Around a robot's waist the upper and lower covers meet in a level seam, and a belt hides it; this is the front half, with a buckle that frames the loudspeaker, and 100 are needed a year. The waist is an oval 316 mm wide and 260 deep, and the rear half of the belt joins at the sides. Below it the lower cover swells: 60 mm under the seam its front lies 13 mm further out. From the seam, cover screws with 9.2 mm flanges lie 9 mm below and 17 mm above it, their heads about 2.3 mm high.

The loudspeaker's duct, 110 × 98 mm with rounded corners, comes through the covers in the middle, 8 mm above the seam. A grille of 122 × 108 mm is glued over it. At the same height, 21 mm ahead of each side joint, the upper cover has backing for a 3.5 mm tapping screw. The belt must come off for service.

The belt has to clear screw heads and still lie close to an oval body, so I make it a channel: a 2 mm face and 2 mm edges, 5.5 mm high overall, with about 3.4 mm of room inside. Sintered PA12 follows the oval without a tool, and it is painted green.

The band is 51 mm high and centred 8 mm above the seam, which puts both rows of screws inside it. In front it grows into a buckle 132 mm high, tapering from 164 mm at the band to 108 at top and bottom, so there is material all round the grille.

The opening is 114 × 102 mm. It leaves 2 mm round the duct and a rim of 3 to 4 mm under the grille for glue.

Only two screws hold it, one near each side joint. They sit in 12 mm bosses that rise 2 mm above the face, so that the heads are sunk. With those out, the belt lifts off.

The model, in CadQuery:

```python
"""Belt front. z is the height above the floor, and the level seam lies at z = 520; the front faces -y, and the side joints lie at y = 0."""

import math
import cadquery as cq

PRINTED = 2
FORM_DRAFT = 3
SEAM = 0.25
GLUE = 0.1
TAPPING_CLEAR = 3.9
TAPPING_HEAD = 7.4
TORSO = [(0, 281, 330, 3.5), (155, 281, 330, 3.5), (193, 275, 322, 3.5), (234, 266, 307, 3.4), (275, 251, 284, 3.3), (317, 232, 254, 3.2), (358, 211, 220, 3.1),
         (399, 190, 186, 3), (440, 173, 156, 3), (478, 161, 135, 3), (505, 158, 130, 3), (550, 158, 130, 3), (605, 163, 132, 3), (728, 177, 138, 3),
         (831, 187, 143, 3), (930, 191, 145, 3), (1010, 184, 142, 3), (1090, 174, 138, 3), (1142, 174, 138, 3), (1170, 167, 131, 2.9), (1196, 154, 122, 2.7),
         (1222, 137, 111, 2.5), (1245, 120, 100, 2.3), (1263, 102, 90, 2.15), (1290, 75, 75, 2), (1320, 48, 54, 2)]
STATION = 15  # between the sections of its loft
GAP_LOW = 155
COLLAR_TOP = 1290
BELT_Z, BELT_H, BELT_RISE, BELT_STUD_ANGLE = 528, 51, 5.5, 9
BUCKLE_H, BUCKLE_TOP_W, BUCKLE_ROOT_W = 132, 108, 164
GRILLE_R = 28
SOUND_HOLE = (114, 102)
FITTING_SEAT = 4.5


def between(rows, z):
    """The row at height z, on curves that pass through the given rows and never overshoot them."""
    rates = [[(v - u) / (b[0] - a[0]) for u, v in zip(a, b)] for a, b in zip(rows, rows[1:])]
    slopes = [rates[0], *([2 * p * q / (p + q) if p * q > 0 else 0 for p, q in zip(a, b)] for a, b in zip(rates, rates[1:])), rates[-1]]
    k = min(max(sum(r[0] <= z for r in rows) - 1, 0), len(rows) - 2)
    h = rows[k + 1][0] - rows[k][0]
    t = (z - rows[k][0]) / h
    return [(1 + 2 * t) * (1 - t) ** 2 * a + t * (1 - t) ** 2 * h * p + t * t * (3 - 2 * t) * b + t * t * (t - 1) * h * q for a, b, p, q in zip(rows[k], rows[k + 1], slopes[k], slopes[k + 1])]


def torso_row(z):
    return between(TORSO, z)[1:]


def oval(a, b, n, angle):
    """A point on an oval of half sizes a and b and fullness n."""
    c, s = math.cos(math.radians(angle)), math.sin(math.radians(angle))
    r = (abs(c) ** n + abs(s) ** n) ** (-1 / n)
    return a * r * c, b * r * s


def skin_point(z, angle):
    """On the front half of the skin: angle 0 is the right seam, 90 the front. The flanks lean in by the forming draft."""
    a, b, n = torso_row(z)
    x, y = oval(1, b, n, angle)
    return cq.Vector((a - math.tan(math.radians(FORM_DRAFT)) * y) * x, -y, z)


def skin_normal(z, angle):
    return (skin_point(z + 1, angle) - skin_point(z - 1, angle)).cross(skin_point(z, angle + 0.1) - skin_point(z, angle - 0.1)).normalized()


def under_skin(z, angle, depth):
    """The point at height z that lies depth under the skin (over it, if negative)."""
    n = skin_normal(z, angle)
    return skin_point(z, angle) - cq.Vector(n.x, n.y, 0) * (depth / (1 - n.z**2))


def on_skin(z, angle):
    """A place on the skin: z points out of it, x is level."""
    n = skin_normal(z, angle)
    return cq.Plane(skin_point(z, angle), cq.Vector(0, 0, 1).cross(n), n)


def skin_section(z, depth):
    """The whole outline at z."""
    front = [under_skin(z, 7.5 * k, depth) for k in range(25)]
    front[0], front[-1] = cq.Vector(front[0].x, 0, z), cq.Vector(front[-1].x, 0, z)
    back = [cq.Vector(-p.x, -p.y, z) for p in front]
    return cq.Wire.assembleEdges([cq.Edge.makeSpline(points, parameters=list(range(25))) for points in (front, back)])


def skin(depth=0):
    """The robot's body as a solid, depth under its skin, from z = 135 to 1305."""
    return cq.Solid.makeLoft([skin_section(k * STATION, depth) for k in range(GAP_LOW // STATION - 1, COLLAR_TOP // STATION + 2)])


BELT_STUDS = [on_skin(BELT_Z, a) for a in (BELT_STUD_ANGLE, 180 - BELT_STUD_ANGLE)]


def sound_hole():
    return cq.Workplane("XZ", origin=(0, 0, BELT_Z)).rect(*SOUND_HOLE).extrude(200).edges("|Y").fillet(GRILLE_R)


def belt_outline(inset):
    """The belt's front view with its buckle, carried forward from the side joints."""
    h, top, root = BELT_H / 2 - inset, BUCKLE_H / 2 - inset, BUCKLE_ROOT_W / 2 - inset / 2
    quarter = [(200, h), (root, h), (BUCKLE_TOP_W / 2 - inset / 2, top)]
    upper = [*quarter, *[(-x, z) for x, z in quarter[::-1]]]
    return (
        cq.Workplane("XZ", origin=(0, -SEAM if inset == 0 else 1, BELT_Z))
        .polyline([*upper, *[(-x, -z) for x, z in upper]])
        .close()
        .extrude(200)
        .edges("|Y")
        .filter(lambda e: abs(e.Center().x) < BUCKLE_ROOT_W)
        .fillet(18)
    )


def belt():
    """A channel that hides the waist's seam and screws."""
    half = belt_outline(0).intersect(skin(-BELT_RISE))
    half = half.cut(belt_outline(PRINTED).intersect(skin(PRINTED - BELT_RISE)))
    for stud in BELT_STUDS:
        half = half.union(cq.Workplane(stud).workplane(offset=-1).circle(TAPPING_HEAD / 2 + 2.3).extrude(BELT_RISE + 3))
    # A sunk seat for a tapping screw, so far over the skin, at each stud.
    for stud in BELT_STUDS:
        seat = cq.Workplane(stud).workplane(offset=FITTING_SEAT)
        half = half.cut(seat.circle(TAPPING_HEAD / 2).extrude(25))
        half = half.cut(seat.circle(TAPPING_CLEAR / 2).extrude(-(FITTING_SEAT + 2)))
    return half.cut(skin(-1.5 * GLUE))


result = belt().cut(sound_hole())
```
